The upper front of a laboratory cabinet needs a cover over its filters and lamps. Staff take it off for service, with two screws at most.

Datum: the line through two 4 mm pins at its foot, 676.5 mm either side of the middle. The pins stand 8 mm out of two post tops that lean back 10°.

- Top fixing: a level flange 774 mm above the datum, with M4 threads 672 mm either side, 203 mm behind the pins. The flange belongs to the cabinet's welded stainless liner, which also carries the posts and is earthed.
- Side panels: inner faces 1,376.6 mm apart.
- Ribs: two of 1.2 mm steel, made apart, are welded inside the face 680 mm either side of the middle and hold its curve. Each hooks 7 mm down behind a flange on the cabinet's front.
- Lamps: two tubes, 1,199 mm long, reach 20 mm in front of the pins and lie 29 to 94 mm above them. Their light must fall down through the foot, so leave it open over 1,250 mm of width, from 20 mm in front of the pins backward.
- Mass: 15 kg at most.
- Wiped with disinfectant. 400 a year.

A flat sheet this wide would drum and dent, so the face is rolled to a radius of 2,650 mm. That gives it a rise of about 24 mm over the curve and carries it out in front of the lamps. In 1.2 mm DC01 the panel weighs about 12 kg, and about 13 kg with its ribs.

It is 1,374 mm wide, with just over 1 mm free at each side panel. At the top it bends back over the level flange, where a 4.5 mm hole and a slot take the screws. At the foot it bends in toward the posts, with a 5 mm hole and a slot that drop over the 4 mm pins. The pins locate it, and two screws release it.

Round holes on both sides would fit too closely across the width. Those at the top would allow at most 0.5 mm of error in the spacing of the threads, and a welded liner can be 1 mm or more out over 1,344 mm. So both holes on the right-hand side are slots across the width, 4.5 x 7.5 mm at the top and 5 x 8 mm at the foot. They allow 2 mm of error at the threads and 2.5 mm at the pins.

The panel needs an earth: its coating insulates it, and the lamps' live contacts lie close behind it. A stainless M4 washer with outside teeth goes under each screw head, bites through the coating and bonds the panel to the earthed liner. The teeth reach sound metal all round the hole, and along both long sides of the slot wherever the screw stands in it. These washers are the panel's only earth, so they go back with the screws after every service.

The foot's middle is cut away over 1,316 mm, from 20 mm in front of the pins backward, to let the light down. An 18 mm strip remains and stiffens the lower edge.

It is laser cut, rolled, bent, welded to its ribs and powder coated, with no special tool.

The model, in CadQuery:

```python
"""Dress panel.

x is measured from the middle, y from the cabinet's back (negative toward the front) and z from its underside.
The pins leave the post tops at y = -641.2, z = 785.6. On the leaning front, n goes inward and s up the slope.
"""

from math import cos, radians, sin, tan
import cadquery as cq

SIDES = (-1, 1)
HEIGHT = 1561
FRONT_Y = -735
SLOPE = 10
SKIN = 1.2
DRESS_S = 790
POST_PORTS = ((676.5, -44), (676.5, -11.5))  # screw ports
PIN_D = 4
SLOT = 3  # the right-hand holes are this much longer across the width, as a welded liner can be 1 or more out
DRESS_HALF, DRESS_N, DRESS_APEX, DRESS_Y, DRESS_R, DRESS_LAP = 687, -82, (-131, 1180), -535, 2650, -423
LIGHT_X, LIGHT_N = 658, -64
SIN, COS = sin(radians(SLOPE)), cos(radians(SLOPE))


def lean(n, s):
    """The cabinet's y and z of a place on the leaning front."""
    return FRONT_Y + s * SIN + n * COS, s * COS - n * SIN


LEAN = cq.Plane(origin=(0, FRONT_Y, 0), xDir=(1, 0, 0), normal=(0, SIN, COS))
DRESS_SCREWS = [(side * 672, DRESS_LAP - 15) for side in SIDES]
DRESS_PINS = [(side * POST_PORTS[0][0], POST_PORTS[0][1]) for side in SIDES]


def bend(before, corner, after, t, r):
    """The outer and inner arcs of a bend, each as start, middle and end; r is inside."""
    p = cq.Vector(*corner)
    u = (cq.Vector(*before) - p).normalized()
    v = (cq.Vector(*after) - p).normalized()
    half = u.getAngle(v) / 2
    inward = (u + v).normalized()
    centre = p + inward * ((r + t) / sin(half))
    reach = (r + t) / tan(half)
    ways = [(p + u * reach - centre).normalized(), inward * -1, (p + v * reach - centre).normalized()]
    return [[(centre + way * radius).toTuple()[:2] for way in ways] for radius in (r + t, r)]


def folded(points, t, half, radii):
    """A sheet bent to a section in y and z, reaching half to each side.

    The points follow the outer face, with the metal on their left; radii are inside.
    """
    bends = [bend(a, p, b, t, r) for a, p, b, r in zip(points, points[1:], points[2:], radii)]

    def inner_end(a, b, p):
        """The inner corner beside the end p of the leg from a to b."""
        way = (cq.Vector(*b) - cq.Vector(*a)).normalized()
        return p[0] - way.y * t, p[1] + way.x * t

    section = cq.Workplane("YZ").moveTo(*points[0])
    for (start, middle, end), _ in bends:
        section = section.lineTo(*start).threePointArc(middle, end)
    section = section.lineTo(*points[-1]).lineTo(*inner_end(points[-2], points[-1], points[-1]))
    for _, (start, middle, end) in reversed(bends):
        section = section.lineTo(*end).threePointArc(middle, start)
    section = section.lineTo(*inner_end(points[0], points[1], points[0])).close()
    return section.extrude(half, both=True)


line = [(DRESS_LAP, HEIGHT), (DRESS_Y, HEIGHT), lean(*DRESS_APEX), lean(DRESS_N, DRESS_S), lean(-20, DRESS_S)]
panel = folded(line, SKIN, DRESS_HALF, [SKIN, DRESS_R, 3])

flange = cq.Workplane(LEAN).workplane(offset=DRESS_S)
light = flange.center(0, LIGHT_N + 30).box(2 * LIGHT_X, 60, 10)  # lets the light down
top = cq.Workplane("XY", origin=(0, 0, HEIGHT))  # toothed washers under the screw heads earth the panel here
screw_hole = top.pushPoints(DRESS_SCREWS[:1]).circle(4.5 / 2).extrude(-5)
screw_slot = top.pushPoints(DRESS_SCREWS[1:]).slot2D(4.5 + SLOT, 4.5).extrude(-5)
pin_hole = flange.pushPoints(DRESS_PINS[:1]).circle((PIN_D + 1) / 2).extrude(5, both=True)
pin_slot = flange.pushPoints(DRESS_PINS[1:]).slot2D(PIN_D + 1 + SLOT, PIN_D + 1).extrude(5, both=True)

result = panel.cut(light).cut(screw_hole).cut(screw_slot).cut(pin_hole).cut(pin_slot)
```
